Each aileron of a survey drone is moved by a servo through a pushrod under the wing. Needed: the lever at the aileron's inner end, 300 a year (two per aircraft).

Datum: the hinge axis; y aft, z down, in mm.

- The hinge pin is 3 mm. A nylon plug in the aileron's end can take a second pin, 2 mm across, up to 15 behind the hinge.
- The aileron's end has a nose of 8.7 radius and tapers to an edge 56 behind the hinge. At neutral it droops 6°.
- The servo's axis is 76 ahead, level with the hinge. Its arm is 23 long and hangs straight down at neutral.
- The aileron must follow the servo one to one, 20° each way.
- The rod's ball is held by an M2 screw.
- The servo gives 2 N·m at most.
- Room along the hinge: 3.28 mm between the bearing's flange and the aileron's end, of which 1 must stay free as end play.

One-to-one motion needs a parallelogram, so the rod's hole lies 23 mm straight below the hinge, like the servo's arm. The plate's upper part follows the aileron's end section and is turned 6° down with it, while the lever stays vertical.

At 2 N·m the rod pulls 2,000 / 23 = 87 N. A flat laser-cut plate of 6061-T6, 2.28 mm thick, leaves the 1 mm of end play and gives the M2 screw about five turns of thread, so the ball needs no nut.

- The lever is about 13 mm wide where it leaves the aileron's section: 87 N × 14 mm / 63 mm³ = 19 MPa.
- Glue to nylon shouldn't carry the torque alone. A 2 mm pin, 12 mm behind the hinge, keys the plate to the plug. It takes 2,000 / 12 = 167 N, or 53 MPa in shear.
- The plate stops 34 mm behind the hinge. The thin tail of the section would add nothing.

The model, in build123d:

```python
"""Aileron horn. The origin lies on the hinge axis, midway through the plate.
x runs aft (the brief's y), y up (the brief's z runs down) and z along the hinge."""

import math
from build123d import *

CUT = Mode.SUBTRACT
EDGE = 1.2  # half of the blunt trailing edge
AILERON = (8.7, 56, 630, 6, 5)
HORN = 2.28
PIN = 3
HORN_PIN = 2
HORN_PIN_Y = 12
ARM = 23


def solve(f, a, b):
    for _ in range(32):
        a, b = ((a + b) / 2, b) if (f((a + b) / 2) > 0) == (f(a) > 0) else (a, (a + b) / 2)
    return a


def cornered(corners):
    """A closed outline in the XY plane through (x, y) or (x, y, corner radius)."""
    points, edges, ends = [Vector(*c[:2]) for c in corners], [], []
    for k, corner in enumerate(corners):
        p = points[k]
        back, on = (points[k - 1] - p).normalized(), (points[(k + 1) % len(points)] - p).normalized()
        radius, half = (*corner, 0)[2], math.radians(back.get_angle(on)) / 2
        ends.append((p + back * radius / math.tan(half), p + on * radius / math.tan(half)))
        if radius:
            edges.append(Edge.make_three_point_arc(ends[k][0], p + (back + on).normalized() * radius * (1 / math.sin(half) - 1), ends[k][1]))
    return Wire(edges + [Edge.make_line(ends[k - 1][1], ends[k][0]) for k in range(len(ends)) if (ends[k - 1][1] - ends[k][0]).length > 1e-6])


def flap_side(flap, inset=0.0, upto=None):
    """Half of a control surface's section (y, z): nose, a point on its round, the end of the round, trailing edge."""
    r, chord = flap[:2]
    lean = solve(lambda a: chord * math.sin(a) + EDGE * math.cos(a) - r, 0, 0.5)
    r, end = r - inset, upto or chord - inset
    return [(-r, 0), (-r * math.sqrt(0.5), r * math.sqrt(0.5)), (r * math.sin(lean), r * math.cos(lean)), (end, (r - end * math.sin(lean)) / math.cos(lean))]


def flap_section(flap, inset=0.0, upto=None):
    nose, _, (y0, z0), (y1, z1) = flap_side(flap, inset, upto)
    corners = [(y0, z0), (y1, z1), (y1, -z1), (y0, -z0)]
    return Wire([Edge.make_three_point_arc(corners[0], nose, corners[3]), *(Edge.make_line(a, b) for a, b in zip(corners, corners[1:]))])


def horn_pin(flap):
    """Where a second pin keys the horn to its plug."""
    return tuple(Vector(HORN_PIN_Y, 0).rotate(Axis.Z, -flap[3]))[:2]


flap = AILERON

r, chord, _, droop, _ = flap
with BuildPart() as part:
    with BuildSketch():
        add(Face(flap_section(flap, 0, chord * 0.6)).rotate(Axis.Z, -droop))
        add(Face(cornered([(5, -2), (-6.5, -ARM - 4, 3.5), (3.5, -ARM - 4, 3), (19, -2)])))
        Circle(PIN / 2 + 0.05, mode=CUT)
        with Locations((0, -ARM)):
            Circle(1, mode=CUT)
        with Locations(horn_pin(flap)):
            Circle(HORN_PIN / 2 + 0.025, mode=CUT)
    extrude(amount=HORN / 2, both=True)

result = part.part
```
